Design the skeleton of a robot finger's first link; 300 are needed a year. Take the front hinge's centre as datum. The rear hinge is parallel, 31.5 mm behind, with a 4.5 mm hexagon shaft, a 3.2 mm wide gap for this link, and a ball of 8.3 mm radius to stay clear of elsewhere. At the front, two bushes with 5.02 mm shanks start 3.5 mm either side of the middle and stop on shoulders at 5.5; gears fill the space between them to 5.9 mm behind the hinge. A gearmotor 12.4 mm long, 13 mm round with 12.2 mm flats, has its front face 8.9 mm behind the hinge, and its pinion's bush has a 5.52 mm shank and a 6.1 mm flange. A sleeve slides over everything from behind. Its inner radius is 7.5 mm only in a groove at each side, from 3.7 mm below the axis to 4.1 above, and 6.7 next to the grooves; its mouth is hollowed to a ball of 7.25 mm radius about the front hinge's centre. Its two barbs, 6.9 mm from the axis, catch on a shoulder that faces forward 5.6 mm behind the hinge. The fingertip, 45.3 mm ahead, is pressed with 20 N.

The gearmotor nearly fills the sleeve, so the frame can only be two rails beside it. I make the outside 14.6 mm round and cut a 12.24 mm wide window right through, into which the drive is laid from above. The rails are 1.2 mm thick at mid-height and 7.4 high.

At the window's rear end the load gives 20 × 66.8 = 1.34 N m. With 40 mm⁴ for the pair, that is 1,340 × 3.7 / 40 = 124 MPa, which 7075 carries easily.

Behind the window remains a 1.4 mm crossbar, then a tongue 3.1 mm thick with a broached 4.53 hexagon. The crossbar is loaded harder than the rails, for each half of it is twisted by half the moment, 20 × 67.5 / 2 = 675 N mm, on its way from rail to tongue. On 1.4 × 7.4 mm that makes about 675 × (3 × 7.4 + 1.8 × 1.4) / (1.4 × 7.4)² = 155 MPa of shear. 7075 yields at about 290 in shear, so the crossbar holds with a margin of 1.9. The front is a ball of 7 mm radius with a 7 mm slot for the gears and cross bores for the bushes. A 3 mm wall between slot and window holds the pinion's bush.

The body is turned first, then milled from four sides, which needs no mould.

The model, in FreeCAD:

```python
"""Proximal frame short."""

import math
import FreeCAD as App
import Part
from FreeCAD import Vector

SHORT = dict(proximal=31.5)
MOTOR_B = dict(length=6.8)
DRIVE_B = dict(motor=MOTOR_B, box_flats=12.2, box_l=5.6)
LEAD_ROOM = 0.2  # behind a motor, for the link sensor's lead
SEAT_PLAY = 0.04  # on the diameter of a bonded seat
SMALL = dict(slot=3.5, seat=5, cap=6, wall_front=5.9, wall_back=8.9, flat=3.7, waist=5.3, flange=6.5)
LARGE = dict(tongue=1.55, hub=3.8, neck=3.3, hexagon=4.5)
JOURNAL_L = 2
PINION_BUSH, BUSH_FLANGE = (4, 5.5), 0.5  # it takes the tooth force off the reducer, and the pinion's thrust on its flange
COLLAR_SINK = 0.2  # the pinion's collar stands so far in the seat of that flange
FLANGE_SEAT = BUSH_FLANGE + COLLAR_SINK
TONGUE_PLAY = 0.03  # between a hinge shaft's ground flats and its link's broached hexagon
FINGER_BALL = 7
KNUCKLE_BALL = 8.3
SLOT_CORNER, WINDOW_CORNER, LEAD_IN = 1.5, 1, 0.3
RAIL = 7.3  # outer radius of a frame round that drive
FAR = 200
X, Y = Vector(1, 0, 0), Vector(0, 1, 0)


def both(size):
    return (-size, size)


def block(xs, ys, zs, corner=0):
    """A box between the given limits."""
    sizes = [abs(b - a) for a, b in (xs, ys, zs)]
    box = Part.makeBox(*sizes, Vector(min(xs), min(ys), min(zs)))
    if corner:
        upright = [e for e in box.Edges if e.BoundBox.XLength < 0.01 and e.BoundBox.YLength < 0.01]
        box = box.makeFillet(corner, upright)
    return box


def hexagon(flats, x):
    """A hexagonal bar along y, with two of its corners towards z."""
    radius = flats / 2 / math.cos(math.pi / 6)
    points = []
    for i in range(6):
        angle = math.radians(60 * i)
        points.append(Vector(x + radius * math.sin(angle), -FAR, radius * math.cos(angle)))
    return Part.Face(Part.makePolygon(points + points[:1])).extrude(Vector(0, 2 * FAR, 0))


def lead_in(d, at, into):
    """The chamfer at the mouth of a bore; into is the way that the bore runs."""
    return Part.makeCone(d / 2 + 2 * LEAD_IN, d / 2 - LEAD_IN, 3 * LEAD_IN, at - into * LEAD_IN, into)


def cheek(radius, d):
    """How far from a ball's middle its surface is d across."""
    return round(math.sqrt(radius ** 2 - d ** 2 / 4), 1)


TRIM, TONGUE_STEP = 0.3, 0.05  # left on a blank beyond a tongue's end; between the cuts of its two set-ups


def root_face(radius):
    """Where a link's body begins, clear of the ball that its tongue turns in."""
    return radius + 0.3


def window_span(h, drive):
    return (-h["wall_back"] - drive["box_l"] - drive["motor"]["length"] - LEAD_ROOM, -h["wall_back"])


def neck_start(h, radius):
    """Behind the ball's centre by so much the frame is milled flat."""
    return round(math.sqrt(radius ** 2 - h["slot"] ** 2 - h["flat"] ** 2), 1)


def head(frame, h, radius):
    """Slot, caps' seats and pinion's seat of a ball at the origin."""
    for side in (1, -1):
        way = Y * side
        frame = frame.cut(lead_in(h["cap"], way * cheek(radius, h["cap"]), way * -1))
        frame = frame.cut(Part.makeCylinder(h["cap"] / 2, FAR, way * (h["slot"] + JOURNAL_L), way))
    frame = frame.cut(block((-h["wall_front"], FAR), both(h["slot"]), both(FAR), SLOT_CORNER))
    frame = frame.cut(Part.makeCylinder(PINION_BUSH[1] / 2, FAR, X * (-h["wall_back"] - 1), X))
    frame = frame.cut(Part.makeCylinder(h["flange"] / 2, FAR, X * (-h["wall_front"] - FLANGE_SEAT), X))
    return frame.cut(Part.makeCylinder(h["seat"] / 2, 2 * FAR, Y * -FAR, Y))


def ladder(h, radius, drive, tail):
    """A ball head at the origin, and behind it two rails with the drive's window between them."""
    shoulder = 0.3 - h["wall_front"]
    waist = Part.makeCylinder(h["waist"] / 2 * 2, -shoulder, X * shoulder, X)
    rails = Part.makeCylinder(RAIL, shoulder - tail, X * tail, X)
    ball = Part.makeSphere(radius)
    ball.rotate(Vector(0, 0, 0), X, 90)
    frame = rails.fuse(waist).fuse(ball).removeSplitter()
    for side in (1, -1):
        frame = frame.cut(block((-FAR, -neck_start(h, radius)), both(FAR), (side * h["flat"], side * FAR)))
    frame = head(frame, h, radius)
    window = block(window_span(h, drive), both((drive["box_flats"] + SEAT_PLAY) / 2), both(FAR), WINDOW_CORNER)
    return frame.cut(window).removeSplitter()


def tongue_waste(h, face, at):
    waste = block((at - 10, face), both(20), both(20))
    waste = waste.cut(Part.makeCylinder(h["hub"], 60, Vector(at, -30, 0), Y))
    waste = waste.cut(block((at, face + 5), both(30), both(h["neck"])))
    corners = [
        e for e in waste.Edges
        if e.BoundBox.YLength > 39
        and abs(e.CenterOfMass.x - face) < 0.01
        and abs(abs(e.CenterOfMass.z) - h["neck"]) < 0.01
    ]
    return waste.makeFillet(WINDOW_CORNER, corners)


def tongue(frame, h, face, at):
    """Cuts what lies beyond x = face down to a tongue with a hexagon hole at x = at."""
    frame = frame.cut(tongue_waste(h, face, at))
    for side in (1, -1):
        frame = frame.cut(block((face - TONGUE_STEP, at - 10), (side * h["tongue"], side * 20), both(FAR), WINDOW_CORNER))
    return frame.cut(hexagon(h["hexagon"] + TONGUE_PLAY, at))


length = SHORT["proximal"]
root = LARGE
root_ball = KNUCKLE_BALL
drive = DRIVE_B

face = root_face(root_ball) - length
frame = ladder(SMALL, FINGER_BALL, drive, -length - root["hub"] - TRIM)
frame = tongue(frame, root, face, -length)

result = frame.removeSplitter()
Part.show(result)
```
